- Holds 0.3 l of vacuum-pump oil, separates it from the exhaust and houses a mist cartridge.
- Datum: floor below the centre of the pump's flat side face; y forward, z up.
- Pump face: 65 mm wide, z 26–160, 1 mm gasket, M6 bolts at y ±23, z 34 and 152. Outlet pocket 24 × 68 mm centred at z 90; oil must cover its port, top at z 105.5. Oil feed at y 22, z 45; return at y 22, z 122, with a 5 mm ball valve.
- Motor behind the pump: fins reach 0.5 mm past the face plane.
- Cartridge: 52 × 135 mm plus a 20 mm pull knob, 25 mm O-ring spigot, held home by a spring 27 mm long under the cover, withdrawn forward; its drips feed the return. Cover: 72 mm square, M6 at ±27.5 mm.
- Threads: fill G3/4, sight glass G1/2, drain G1/4, two oil jets G1/8, foot M6.
- Each jet has a 6.9 mm nose that reaches 24 mm in from the tank's front face and seals there by an O-ring. The foot is 20 mm high.
- 0.5 bar, 85 °C; 3,000 a year.

The tank needs two rooms joined at the back, which no straight-pull core can form. It is therefore A356, gravity die cast round a sand core, then milled and tapped.

Gas enters the lower room by a window whose sill is at z 110, so oil stands 4.5 mm over the port. Drops fall into the sump. The gas rises at the back and enters the cartridge through a 10 mm bulkhead. The cartridge lies in the upper room on two ribs that lead its spigot home. Its drips run into a well at the return jet.

Walls are 4.5 mm; draft thins the front, back and underside to about 3.8 mm toward the sides. Over a flat span of about 105 mm, 0.5 bar gives roughly 0.5 × 0.05 × 105² / 4.5² = 14 MPa. Two ribs stiffen the wall behind the pump gasket, where bowing would leak.

The side stands 2 mm clear of the motor's fins, and a raised pad reaches the pump. The sloping underside drains oil forward to the sump.

CAD program (CadQuery, mm):

```python
"""Oil tank.

x = 0 is the tank's middle; x runs toward the pump, whose face is at x = 46. z = 0 is the floor.
y runs backward here: the centre of the pump's face, the brief's datum, is at y = -114.5.
"""

import cadquery as cq
import math

AXIS_Z, FOOT_H = 92, 20
INLET_Y = -114.5
DRAFT, DIE_DRAFT = 1.2, 2
G18, G14, G12, G34 = 9.728, 13.157, 20.955, 26.441
PITCH = {4: 0.7, 5: 0.8, 6: 1, G18: 0.907, G14: 1.337, G12: 1.814, G34: 1.814}
TAP_DRILL = {4: 3.3, 5: 4.2, 6: 5, G18: 8.8, G14: 11.8, G12: 19, G34: 24.5}
GRIP = {"reed": 8.5, "inlet": 9, "body": 11.5, "tie": 9, "tank": 10, "exhaust": 9, "setting": 10.5}  # how far each screw may go in
CHAMBER_L = 65
PAD_X = -65
PAD_LOW = -66
PAD_HIGH = 68
PAD_EAR = 16
PAD_R = 4
PAD_BOLTS = [(y, v) for y in (-23, 23) for v in (PAD_LOW + PAD_EAR / 2, PAD_HIGH - PAD_EAR / 2)]
FOOT_STUD = 10
FOOT_SEAT = 26
GALLERY_Y = 22
GALLERY_W = 4
FEED_V = -47
OIL_V = -19
FEED_GALLERY = [(-GALLERY_Y, FEED_V), (GALLERY_Y, FEED_V), (GALLERY_Y, OIL_V)]
RETURN_V = 30
RETURN_PORT = 3
RETURN_GALLERY = [(-GALLERY_Y, RETURN_V), (-GALLERY_Y, OIL_V)]
BALL_ROOM = 5.5
BALL_ROOM_H = 5
TANK_X, TANK_W, TANK_FRONT, TANK_REAR, TANK_TOP, TANK_EDGE = -111, 87, -159, 54, 212, 4
TANK_WALL, SUMP_REAR, SLOPE_Z, WEB_Z, BULKHEAD_Y, BULKHEAD_T = 4.5, -70, 118, 134, -2, 10
GASKET_T = 1  # hard fibre jointing, which bears the screws' full torque
TANK_PAD = PAD_X - GASKET_T - TANK_X
WINDOW, WINDOW_V, PAD_RIB_Y, PAD_RIB_T, PAD_RIB_H = (24, 14, 5), 25, 16.2, 6, 26
FILL_Y = 29
FILL_SEAT = 36.5
FILL_SEAT_H = 3
OIL_Z, DRAIN_Z, FACE_Y, FILTER_Z, FILTER_MOUTH = 62, 32, -163, 171, 56
EXHAUST_W = 72
EXHAUST_R = 5
EXHAUST_SCREWS = [(x, v) for x in (-27.5, 27.5) for v in (-27.5, 27.5)]
FILTER_D = 52
FILTER_L = 135
SPIGOT_D = 25
CRADLE_X, CRADLE_PLAY, CRADLE_END, CRADLE_RAMP = 13, 0.6, 8, 16  # two ribs lead the cartridge to its seat
JET_X, JET_ZS, JET_SEAT, JET_SEAT_Y, JET_SEAT_L, JET_MOUTH = 28, (AXIS_Z + FEED_V, AXIS_Z + RETURN_V), 7, -144, 10.5, 7.8
JET_HEAD = 14
JET_THREAD = 9
WELL_R = 7


def turned(*outline):
    """A solid about z from its half section (r, z)."""
    return cq.Workplane("XZ").polyline(outline).close().revolve(360, (0, 0, 0), (0, 1, 0))


def drilled(d, depth, point=0.18):
    """A hole down from z = 0, with the drill's point."""
    return turned((0, 0), (d / 2, 0), (d / 2, -depth), (0, -depth - point * d))


def tap_depths(d, grip):
    """Depths of tap and drill for a screw that goes in by grip."""
    return grip + 2 * PITCH[d], grip + 4.5 * PITCH[d]


def tapped(d, grip):
    tap, drill = tap_depths(d, grip)
    return drilled(TAP_DRILL[d], drill).union(cq.Workplane("XY").circle(d / 2).extrude(-tap))


def at(workplane, tool):
    """The tool at each point of the workplane."""
    shape = tool.val()
    return workplane.eachpoint(lambda place: shape.moved(place), True)


def rounded(width, height, r):
    return cq.Sketch().rect(width, height).vertices().fillet(r)


def tank_outline(x=0):
    return (
        cq.Workplane("YZ", origin=(x, 0, 0))
        .polyline([(TANK_FRONT, FOOT_H - 1), (SUMP_REAR, FOOT_H - 1), (TANK_REAR, SLOPE_Z), (TANK_REAR, TANK_TOP + 10), (TANK_FRONT, TANK_TOP + 10)])
        .close()
    )


def cradle():
    r, start = FILTER_D / 2 + CRADLE_PLAY, BULKHEAD_Y - FILTER_L
    cartridge = turned((0, 0), (r + 4, 0), (r, -CRADLE_RAMP), (r, -FILTER_L), (0, -FILTER_L))
    return (
        cq.Workplane("XY", origin=(0, start, WEB_Z))
        .pushPoints([(-CRADLE_X, 0), (CRADLE_X, 0)])
        .box(TANK_WALL, FILTER_L - CRADLE_END, r, centered=(True, False, False))
        .cut(at(cq.Workplane("XZ", origin=(0, start, FILTER_Z)), cartridge))
    )


def tank_room():
    """Sump and riser, and over the web the filter's room; posts are left for the tapped holes."""
    half = TANK_W / 2 - TANK_WALL
    sump = (
        tank_outline(-half)
        .offset2D(-TANK_WALL)
        .extrude(2 * half)
        .cut(
            cq.Workplane("XY", origin=(0, BULKHEAD_Y + BULKHEAD_T - 200, WEB_Z - TANK_WALL))
            .box(2 * TANK_W, 200, 100, centered=(True, False, False))
        )
        .cut(cq.Workplane("XY", origin=(0, 0, TANK_TOP - 13)).box(2 * TANK_W, 200, 100, centered=(True, True, False)))
        .edges()
        .fillet(4)
    )
    filter_room = (
        cq.Workplane("XY", origin=(0, FACE_Y + 17, WEB_Z))
        .box(2 * half, BULKHEAD_Y - FACE_Y - 17, TANK_TOP - TANK_WALL - WEB_Z, centered=(True, False, False))
        .edges()
        .fillet(4)
    )
    posts = at(
        cq.Workplane("YZ", origin=(TANK_PAD, INLET_Y, AXIS_Z)).pushPoints(PAD_BOLTS),
        turned((0, 0), (14, 0), (6.5, -19), (0, -19)),
    )
    room = sump.union(filter_room).cut(posts)
    for z, r, y in (JET_ZS[0], WELL_R, JET_SEAT_Y), (JET_ZS[1], WELL_R + TANK_WALL, TANK_FRONT):  # bosses for the jets
        room = room.cut(
            cq.Workplane("XY", origin=(JET_X - r, y, z))
            .box(4 * r, INLET_Y - PAD_RIB_Y - y, 2 * r, centered=(False, False, True))
            .edges("|Y")
            .fillet(3)
        )
    # the filter's room drains into the well
    wall, floor, gutter = TANK_FRONT + TANK_WALL, JET_ZS[1] - WELL_R, JET_SEAT_Y + WELL_R
    well = (
        cq.Workplane("YZ", origin=(JET_X - WELL_R, 0, 0))
        .polyline([(wall, floor), (JET_SEAT_Y, floor), (JET_SEAT_Y, WEB_Z - 4), (gutter, WEB_Z - 4), (gutter, WEB_Z + 3), (wall, WEB_Z + 3)])
        .close()
        .extrude(2 * WELL_R)
        .edges("|X")
        .fillet(1.5)
    )
    ribs = (  # ribs keep the wall flat on its gasket
        cq.Workplane("XY", origin=(TANK_PAD, INLET_Y, 0))
        .pushPoints([(0, -PAD_RIB_Y), (0, PAD_RIB_Y)])
        .box(2 * PAD_RIB_H, PAD_RIB_T, WEB_Z - 1, centered=(True, True, False))
    )
    lead_in = at(  # lead-in for the cartridge's O-ring
        cq.Workplane("XZ", origin=(0, BULKHEAD_Y, FILTER_Z)),
        turned((0, 0), (SPIGOT_D / 2 + 1.5, 0), (SPIGOT_D / 2 - 2.5, -6), (0, -6)),
    )
    foot_post = turned((0, 0), (12, 0), (7, 20), (0, 20)).translate((0, INLET_Y, FOOT_H))
    return room.union(well).cut(cradle()).cut(ribs).union(lead_in).cut(foot_post)


def tank_mouths():
    """The cored window to the pump's outlet pocket, and the filter's mouth."""
    window = (
        cq.Workplane("YZ", origin=(TANK_PAD - 12, INLET_Y, AXIS_Z + WINDOW_V))
        .placeSketch(rounded(*WINDOW))
        .extrude(12)
    )
    mouth = cq.Workplane("XZ", origin=(0, FACE_Y + 25, FILTER_Z)).circle(FILTER_MOUTH / 2).extrude(25)
    return window.union(mouth)


def tank_casting():
    body = (
        tank_outline()
        .extrude(TANK_W / 2, taper=DRAFT)
        .cut(cq.Workplane("XY", origin=(0, 0, TANK_TOP)).box(2 * TANK_W, 400, 100, centered=(True, True, False)))
        .edges("not <X")
        .fillet(TANK_EDGE)
        .mirror("YZ", union=True)
    )
    cylinder_pad = (  # pad for the pump's face
        cq.Workplane("YZ", origin=(TANK_W / 2, INLET_Y, AXIS_Z + (PAD_LOW + PAD_HIGH) / 2))
        .placeSketch(rounded(CHAMBER_L + 1, PAD_HIGH - PAD_LOW + 1, PAD_R))
        .extrude(TANK_PAD - TANK_W / 2, taper=10)
    )
    # pads for exhaust cover, sight glass, drain and jets
    pad_h = TANK_FRONT + 2 - FACE_Y
    exhaust_pad = (
        cq.Workplane("XZ", origin=(0, TANK_FRONT + 2, FILTER_Z))
        .placeSketch(rounded(EXHAUST_W + 0.5, EXHAUST_W + 0.5, EXHAUST_R))
        .extrude(pad_h, taper=DIE_DRAFT)
    )
    round_pads = (
        cq.Workplane("XZ", origin=(0, TANK_FRONT + 2, 0))
        .pushPoints([(0, OIL_Z)])
        .circle(16)
        .pushPoints([(0, DRAIN_Z + 1.5)])
        .circle(11)
        .pushPoints([(JET_X, z) for z in JET_ZS])
        .circle(JET_HEAD / 2 + 1.5)
        .extrude(pad_h, taper=DIE_DRAFT)
    )
    return body.union(cylinder_pad).union(exhaust_pad).union(round_pads)


pad = cq.Workplane("YZ", origin=(TANK_PAD, INLET_Y, AXIS_Z))
front = cq.Workplane("XZ", origin=(0, FACE_Y, 0))
foot = cq.Workplane(cq.Plane((0, INLET_Y, FOOT_H), (1, 0, 0), (0, 0, -1)))
jets = [(JET_X, z) for z in JET_ZS]

tank = tank_casting().cut(tank_room()).cut(tank_mouths())
tank = (
    tank.copyWorkplane(cq.Workplane("XY", origin=(0, FILL_Y, TANK_TOP)))
    .cboreHole(G34, FILL_SEAT, FILL_SEAT_H, 20)
    .copyWorkplane(cq.Workplane("XZ", origin=(0, BULKHEAD_Y, FILTER_Z)))
    .hole(SPIGOT_D, BULKHEAD_T + 1)
)
tank = tank.cut(at(front.pushPoints([(x, FILTER_Z + v) for x, v in EXHAUST_SCREWS]), tapped(6, GRIP["exhaust"])))
for thread, z in (G12, OIL_Z), (G14, DRAIN_Z):
    tank = tank.copyWorkplane(front).pushPoints([(0, z)]).hole(thread, 14)
tank = tank.cut(at(pad.pushPoints(PAD_BOLTS), tapped(6, GRIP["tank"])))

tank = tank.copyWorkplane(front).pushPoints(jets).hole(G18, JET_THREAD + 1)
jet_seats = cq.Workplane("XZ", origin=(0, JET_SEAT_Y, 0)).pushPoints(jets)
jet_cone = turned((0, 0), (JET_MOUTH / 2, 0), (0, -JET_MOUTH / 2 / math.tan(math.radians(30))))
tank = tank.cut(at(jet_seats, drilled(JET_SEAT, JET_SEAT_L))).cut(at(jet_seats, jet_cone))

tank = tank.cut(at(pad.pushPoints(FEED_GALLERY[:1]), drilled(GALLERY_W, TANK_PAD - JET_X)))
return_port = pad.pushPoints(RETURN_GALLERY[:1])
tank = tank.cut(at(return_port, drilled(BALL_ROOM, BALL_ROOM_H))).cut(at(return_port, drilled(RETURN_PORT, TANK_PAD - JET_X)))
tank = tank.cut(foot.circle(FOOT_SEAT / 2).extrude(2)).cut(at(foot, tapped(6, FOOT_STUD)))

result = tank
```
